Design the soft body of a vacuum cup for a robot gripper. It seals on the work and hands the load to a primed brass insert, round which it is formed.

Heights run from the insert's buried end, positive toward the gripper:

| Insert feature | Height, mm | Diameter, mm |
|---|---|---|
| Flange | 0 to 2 | 22 |
| Groove | 2 to 6.5 | 18.6 |
| Barrel | 6.5 to 11 | 22 |
| Shoulder | 11 to 12 | 24.5 |
| Head, left bare for a spanner | 12 to 17 | 23 |

- The insert's bore is 14.5 mm; air needs 14 mm clear.
- Rated lift is 54 N at 68 kPa vacuum, taken as lip area × vacuum / 4. The joint must survive four times that.
- Work may lie 5° askew, and may drop 5 mm under load.
- Brass must never touch flat work.
- Room: 75 mm across, and down to −18 mm.
- 5 to 45 °C; 3,000 a year.

A 63.5 mm lip has 3,167 mm², which rates at 54 N. Work 5° askew lifts one side of that lip by 5.5 mm, so the sealing cone is 7.7 mm deep.

The skirt is 1 mm thick at the rim, to follow the work, and about 2.9 mm at the root, to limit the drop. That drop is estimated at 3 mm and still has to be tested.

When the skirt is flat, a 24 mm land meets the work and keeps the brass 4.7 mm away. A 1.2 mm ledge covers the insert's end. Its 15 mm bore clears the air and is also where the melt enters, so the gate is cut off far from the seal.

The hub fills the insert's groove. At 26.5 mm across its root, it leaves 2.2 mm of wall round the flange, which sees 215 N / 166 mm² = 1.3 MPa at worst.

Soft TPE is injected straight round the insert in a one-cavity mould, enough for 3,000 a year. The hub has 1° of draft.

The model, in FreeCAD:

```python
"""Cup body, built on the bore. z runs from the lip plane toward the gripper, so the insert's buried end, the brief's zero, is at z = 12.4."""

from math import atan2, cos, radians, sin, tan

import FreeCAD as App
import Part
from FreeCAD import Vector

LIP_D = 63.5
LIP_FLAT = 0.3  # one straight sealing cone runs from this flat to the land
RIM_T = 1
RING_D = 56  # faint ring in the working face
RING_DEPTH = 0.05
RING_R = 1
CONE_DEPTH = 7.7  # also the stroke by which the vacuum draws the skirt flat
LAND_D = 24  # the land rests on the work when the cup is drawn flat
LAND_R = 2
OPENING_D = 17.6  # at its floor
OPENING_DEPTH = 3.5
OPENING_DRAFT = 6
LEDGE_D = 15  # the ledge covers the insert's end face
LEDGE_T = 1.2
HUB_D = 26.5
HUB_ROOT_Z = 10.4
HUB_DRAFT = 1
HUB_BLEND_R = 2
HUB_EDGE_R = 0.3
SHANK_D = 22  # flange and barrel
SHANK_L = 12  # all of it primed and bonded to the hub
SHANK_R = 0.5  # at the buried end and in the groove's corners
FLANGE_T = 2
GROOVE_D = 18.6  # the hub hooks behind the flange here, against pulling out
GROOVE_W = 4.5
SHOULDER_D = 24.5  # the mould shuts off on its face
SHOULDER_T = 1
CONE_D = LIP_D - 2 * LIP_FLAT
CONE_SLOPE = atan2(CONE_DEPTH, (CONE_D - LAND_D) / 2)
RING_Z = (CONE_D - RING_D) / 2 * tan(CONE_SLOPE)
MOUTH_D = OPENING_D + 2 * OPENING_DEPTH * tan(radians(OPENING_DRAFT))
FLOOR_Z = CONE_DEPTH + OPENING_DEPTH
INSERT_Z = FLOOR_Z + LEDGE_T
HUB_TOP_Z = INSERT_Z + SHANK_L
HUB_TOP_D = HUB_D - 2 * (HUB_TOP_Z - HUB_ROOT_Z) * tan(radians(HUB_DRAFT))
GROOVE_Z = INSERT_Z + FLANGE_T


def half_section(*corners):
    """Face through corners (radius, z) or, if rounded, (radius, z, fillet radius). The first corner is sharp."""
    points = [Vector(corner[0], 0, corner[1]) for corner in corners]
    edges = []
    last = points[0]
    for i in range(1, len(points)):
        point = points[i]
        if len(corners[i]) == 2:
            edges.append(Part.LineSegment(last, point).toShape())
            last = point
            continue
        radius = corners[i][2]
        back = (points[i - 1] - point).normalize()
        ahead = (points[(i + 1) % len(points)] - point).normalize()
        half_angle = back.getAngle(ahead) / 2
        setback = radius / tan(half_angle)
        start = point + back * setback
        middle = point + (back + ahead).normalize() * (radius / sin(half_angle) - radius)
        end = point + ahead * setback
        edges.append(Part.LineSegment(last, start).toShape())
        edges.append(Part.Arc(start, middle, end).toShape())
        last = end
    edges.append(Part.LineSegment(last, points[0]).toShape())
    return Part.Face(Part.Wire(edges))


def body_section():
    """Half section of skirt and hub, with the air passage through land and ledge."""
    return half_section(
        (LIP_D / 2, 0),
        (LIP_D / 2, RIM_T),
        (HUB_D / 2, HUB_ROOT_Z, HUB_BLEND_R),
        (HUB_TOP_D / 2, HUB_TOP_Z, HUB_EDGE_R),
        (LEDGE_D / 2, HUB_TOP_Z),
        (LEDGE_D / 2, FLOOR_Z),
        (OPENING_D / 2, FLOOR_Z),
        (MOUTH_D / 2, CONE_DEPTH),
        (LAND_D / 2, CONE_DEPTH, LAND_R),
        (CONE_D / 2, 0),
    )


def shank_section():
    """Half section of the insert's buried shank, which is also its seat in the hub."""
    # The flange's rim is knurled against turning; it is drawn smooth
    return half_section(
        (0, INSERT_Z),
        (SHANK_D / 2, INSERT_Z, SHANK_R),
        (SHANK_D / 2, GROOVE_Z),
        (GROOVE_D / 2, GROOVE_Z, SHANK_R),
        (GROOVE_D / 2, GROOVE_Z + GROOVE_W, SHANK_R),
        (SHANK_D / 2, GROOVE_Z + GROOVE_W),
        (SHANK_D / 2, HUB_TOP_Z - SHOULDER_T),
        (SHOULDER_D / 2, HUB_TOP_Z - SHOULDER_T),
        (SHOULDER_D / 2, HUB_TOP_Z),
        (0, HUB_TOP_Z),
    )


origin = Vector(0, 0, 0)
axis = Vector(0, 0, 1)
body = body_section().revolve(origin, axis, 360)
shank = shank_section().revolve(origin, axis, 360)
ring_offset = RING_DEPTH - RING_R
ring = Part.makeTorus(
    RING_D / 2 + ring_offset * sin(CONE_SLOPE),
    RING_R,
    Vector(0, 0, RING_Z + ring_offset * cos(CONE_SLOPE)),
)

result = body.cut(ring).cut(shank)
Part.show(result)
```
